An operator turns this knob on a hardness tester's side to choose one of eight forces, 45° apart, against a detent that takes 0.2 N m. Measured inward from the wall's outer face, it must reach through a 17 mm hole to an 8 mm shaft that ends 32 mm inside and has a flat, 3 mm from its axis, centred 39 mm inside, where an M4 screw can be reached from above. It works in a clean lab, has to show how far it is turned, and is needed 400 times a year.

With the shaft ending deep inside, knob and stem are one piece, turned from 6061-T6 bar, tumbled and anodised black. The stem is 16 mm thick, 0.5 mm clear of the hole all round, and reaches 45 mm in. Its 8 mm bore takes 13 mm of shaft, and an M4 set screw bears on the flat.

Outside, the grip is 40 mm across and knurled. At its rim 0.2 N m takes 10 N, which fingers give easily. Between grip and wall lies a dial of 37.5 mm with eight engraved ticks, one for each force. It starts 0.5 mm off the paint, so that it never rubs. A pointer line, 1 mm wide and 0.3 deep, is milled into the end face and shows the knob's angle from the side. Anodised with the rest, line and ticks alone would be black on black and hard to read, so both are then filled with white paint and the surface round them is wiped clean. This is done before the knob is fitted, as the ticks end 0.5 mm from the wall.

The model, in build123d:

```python
"""Force knob. A dial with a tick for each force, a knurled grip, and a pointer on its end; z = 0 on the frame's side, the wall's outer face, and runs outward; +y is up.

HALF_WIDTH, KNOB_END, KNOB_STEM_X, FORCE_SHAFT_X and KNOB_LOCK count from the tester's middle plane, 100 inside that face."""

from build123d import *

BACK = (0, 1, 0)
DOWN = (0, 0, -1)
UP = (0, 0, 1)
ORIGIN = (0, 0, 0)
HALF_WIDTH = 100
KNOB_D = 40
KNOB_END = 123
KNOB_STEM_X = 55
DIAL_D, DIAL_SPAN, DIAL_TICK, KNOB_CENTRE, KNOB_POINTER = 37.5, (0.5, 10), 3.5, (5, 2), (5, 18)  # from the frame's side; the hole in its end; the pointer's radii
POINTER_W, POINTER_DEPTH = 1, 0.3
KNOB_STEP = 45
FORCE_SHAFT_D = 8
FORCE_SHAFT_X = (-59, 68)
HUB_D = 16
KNOB_LOCK = 61
LOW = (Align.CENTER, Align.CENTER, Align.MIN)


def at(point, way=UP, x=None):
    """The place at a point, with its z axis along way."""
    return Plane(point, x_dir=x, z_dir=way).location


def outline(points):
    """A sketch through corners (u, v), or (u, v, radius) where they are rounded."""
    with BuildSketch() as sketch:
        Polygon(*[p[:2] for p in points], align=None)
        for u, v, radius in (p for p in points if len(p) > 2 and p[2]):
            fillet(sketch.vertices().sort_by_distance((u, v, 0))[0], radius)
    return sketch.sketch


def turned(profile):
    """Adds a profile of (r, z) corners, revolved about z."""
    revolve(Plane.XZ * outline(profile), Axis.Z)


def slot(length, width, depth, place):
    """A round-ended slot along a place's x axis, cut along its z axis."""
    with BuildSketch() as sketch:
        SlotOverall(length, width)
    extrude(place * sketch.sketch, depth, mode=Mode.SUBTRACT)


def boss(d, length, points=(ORIGIN,), way=UP, mode=Mode.ADD):
    with Locations(*[at(p, way) for p in points]):
        Cylinder(d / 2, length, align=LOW, mode=mode)


def drill(d, depth, points=(ORIGIN,), way=UP):
    boss(d, depth, points, way, Mode.SUBTRACT)


def ticks(radius, z0, z1, count, width=0.3, depth=0.2, start=0.0):
    """Lines along z, engraved in a cylinder."""
    with Locations((0, 0, z0)), PolarLocations(radius, count, start):
        Box(2 * depth, width, z1 - z0, align=LOW, mode=Mode.SUBTRACT)


DETENT_ANGLES = range(0, 360, KNOB_STEP)

stem, end, r, dial, (start, grip), (inner, outer) = KNOB_STEM_X - HALF_WIDTH, KNOB_END - HALF_WIDTH, KNOB_D / 2, DIAL_D / 2, DIAL_SPAN, KNOB_POINTER
with BuildPart() as part:
    turned([(0, stem), (HUB_D / 2 - 0.5, stem), (HUB_D / 2, stem + 0.5), (HUB_D / 2, start), (dial, start), (dial, grip), (r, grip + 1), (r, end - 1), (r - 1, end), (0, end)])
    ticks(dial, start, start + DIAL_TICK, len(DETENT_ANGLES))  # filled with white paint after anodising, as the pointer is
    ticks(r, grip + 1.5, end, 60, 0.9, 0.3, 3)  # knurl
    drill(*KNOB_CENTRE, [(0, 0, end)], DOWN)
    slot(outer - inner, POINTER_W, POINTER_DEPTH, at((0, (inner + outer) / 2, end), DOWN, BACK))
    drill(FORCE_SHAFT_D, FORCE_SHAFT_X[1] + 1 - KNOB_STEM_X, [(0, 0, stem)])
    drill(4, HUB_D / 2, [(0, 0, KNOB_LOCK - HALF_WIDTH)], BACK)

result = part.part
```
